A 370 W motor inside a conveyor drum drives its gearbox through this pinion. It sits on the end of the rotor shaft and meshes with three planets, which roll inside a fixed ring of 72 teeth. Their carrier must turn at a quarter of the motor's speed.

Datum is the shoulder on the rotor shaft, 17 mm across. From there the seat is 11.98 mm in diameter and 14 mm long, up to a circlip. It carries a parallel key 4 x 4 x 12 that stands 1.5 mm above the seat. The planets have 24 teeth, module 1, 20 degrees, and are 11.8 mm wide, centred 7 mm from the shoulder on a 24 mm orbit. In assembly the pinion must pass through a 30 mm hole.

Full-load speed is about 2,780 rpm, and starting torque is 3.7 Nm. It runs in oil at motor temperature for 20,000 hours. We need 1,500 a year.

One quarter speed with a fixed 72-tooth ring means 1 + 72 / z = 4, so the pinion has 24 teeth. At module 1 that is 26 mm over the tips, and it passes the 30 mm hole with 2 mm a side.

The load is light: 3.7 / (3 x 0.012) = 103 N in each mesh at starting. Wear matters more, because every tooth meets three planets in each turn relative to the carrier. The gear is hobbed from 16MnCr5, case-hardened and ground. The teeth are thinned by 0.08 mm for backlash.

It is 14 mm long and fills the seat between shoulder and circlip. The teeth run the whole length, so they overlap the planets by 1.1 mm at each end and there is no hub for the hob to clear.

The 12 mm bore has a keyway 4 mm wide and 1.8 mm deep. It is centred under a tooth and leaves about 2.7 mm of metal below the tooth roots.

The model, in build123d:

```python
"""First sun."""

import math
from build123d import *

SMALL_KEY = (4, 4, 12, 2.5, 1.8)
MODULE, PRESSURE_ANGLE, BACKLASH = 1, 20, 0.08
SUN_1 = 24
HUB_BORE = 12
HUB_L = 14


def polar(r, angle):
    return r * math.cos(math.radians(angle)), r * math.sin(math.radians(angle))


def spaced(count, first=0):
    return [first + 360 * i / count for i in range(count)]


def flanks(teeth, inner, outer, thicker):
    """For each tooth, its rising and its falling involute between two radii."""
    pitch, pressure = MODULE * teeth / 2, math.radians(PRESSURE_ANGLE)
    base = pitch * math.cos(pressure)
    start = max(base, inner)

    def half(r):
        roll = math.acos(base / r)
        return math.degrees((math.pi * MODULE / 2 + thicker) / 2 / pitch + math.tan(pressure) - pressure - math.tan(roll) + roll)

    radii = [start + (outer - start) * (i / 4) ** 1.5 for i in range(5)]
    side = [(inner, half(start))] * (inner < base) + [(r, half(r)) for r in radii]
    return [([polar(r, a - h) for r, h in side], [polar(r, a + h) for r, h in side[::-1]]) for a in spaced(teeth)]


def toothed(teeth):
    with BuildSketch() as outline:
        with BuildLine():
            for (up, down), (following, _) in zip(teeth, teeth[1:] + teeth[:1]):
                Spline(up)
                RadiusArc(up[-1], down[0], -math.hypot(*down[0]))
                Spline(down)
                RadiusArc(down[-1], following[0], -math.hypot(*down[-1]))
        make_face()
    return outline.face()


def gear(teeth):
    return toothed(flanks(teeth, MODULE * (teeth / 2 - 1.25), tip(teeth) / 2, -BACKLASH))


def tip(teeth):
    return MODULE * (teeth + 2)


def hub_keyway(bore, key):
    with BuildSketch() as way:
        Rectangle(bore / 2 + key[4], key[0], align=(Align.MIN, Align.CENTER))
    return way.face()


with BuildPart() as sun:
    extrude(gear(SUN_1), HUB_L)
    Hole(HUB_BORE / 2)
    extrude(hub_keyway(HUB_BORE, SMALL_KEY), HUB_L, mode=Mode.SUBTRACT)

result = sun.part
```
